- Joins a corner bracket to a pallet shuttle's side wall. The bracket carries a guide roller and a distance sensor.
- Side wall: flat, 12 thick, can be tapped. It ends 37.5 mm outward of the bracket's middle.
- Bracket: steel tube 75 wide x 30 high, wall 4, standing square to the wall and open at its far end.
- The roller pushes toward the wall with up to 1.9 kN (a tenth of the loaded weight), 34.5 mm below the tube's middle and 45.5 to one side.
- Fitters must be able to change a bent bracket from outside with hand tools.
- Quantity: 1,200 a year.

The push comes in below the tube and tries to tip the bracket about the foot's lower edge. So the foot is taller than the tube: 46 against 30. The roller is then only 11.5 mm below the edge, and 1.9 kN x 11.5 / 23 puts about 0.95 kN on the screws together. A foot of the tube's own height would more than double that. The extra 8 mm above and below also gives room for the weld.

It is laser-cut from 6 mm S235, 75 wide like the tube, so it ends flush with the wall. Two 9 mm holes, 35 apart on the middle line, take M8 screws. They lie inside the tube's 67 x 22 opening, so heads and key go in from the open end and nothing stands outside. The corners are R3.

The part in FreeCAD (millimetres):

```python
"""Corner foot."""

import FreeCAD as App
import Part
from FreeCAD import Vector

CLEAR = {3: 3.4, 4: 4.5, 5: 5.5, 6: 6.6, 8: 9, 10: 11, 12: 13.5}
TUBE_W = 75
FOOT_T, FOOT_H, FOOT_SCREWS = 6, 46, 35


def grid(dx, dy, x=0, y=0):
    """The corners of a rectangle, or the ends of a line where dx or dy is 0."""
    return [(x + u, y + v) for u in sorted({-dx / 2, dx / 2}) for v in sorted({-dy / 2, dy / 2})]


foot = Part.makeBox(TUBE_W, FOOT_H, FOOT_T, Vector(-TUBE_W / 2, -FOOT_H / 2, 0))
foot = foot.makeFillet(3, [e for e in foot.Edges if e.BoundBox.ZLength > FOOT_T / 2])
for x, y in grid(FOOT_SCREWS, 0):
    foot = foot.cut(Part.makeCylinder(CLEAR[8] / 2, FOOT_T + 2, Vector(x, y, -1)))

result = foot
Part.show(result)
```
